Needed: 30 a year of an end cap that holds two ball bearings on a journal.

The journal is 25 mm in diameter and ends 1.5 mm short of the outer bearing's face, so that the cap presses on the inner ring only. That ring's face reaches out to about 33.6 mm; beyond it lie the seal and the outer ring, which turn and must stay free. An M10 hexagon bolt, 25 mm long and 16 mm across flats, goes into a 24 mm deep thread in the journal and is tightened to a clamp force of 8 kN. The cap stays visible on the outside of a machine in a damp hall.

The cap is a plain washer that bends, because its middle hangs over the 1.5 mm gap. I turn it from C45 bar, blacken it and oil it. Blackening alone would rust in the damp hall, so the cap is wiped with oil again whenever the machine is serviced.

Its outside is 31.75 mm, which covers most of the inner ring and keeps clear of the seal. The hole is 11 mm for the bolt. At 6 mm thick, 8 kN acting between the bolt head and the ring bends it with 8,000 x 7.6 / π = 19,400 N mm. Over a section of 124 mm³ that is about 156 MPa, which C45 takes. The bolt's full preload of some 27 kN would overload it, so the torque must be held to the stated force.

The bolt still engages 17.5 mm of thread. All edges have a 0.5 mm chamfer.

CAD program (CadQuery, mm):

```python
"""Journal cap."""

import cadquery as cq

CLEAR = {4: 4.5, 5: 5.5, 6: 6.6, 8: 9, 10: 11, 12: 13.5, 14: 15.5, 16: 18}
LEAD_IN = 0.5
CAP_T = 6

outer = 31.75
bore = CLEAR[10]
length = CAP_T

result = (
    cq.Workplane("XY")
    .circle(outer / 2)
    .circle(bore / 2)
    .extrude(length)
    .faces("|Z")
    .edges()
    .chamfer(LEAD_IN)
)
```
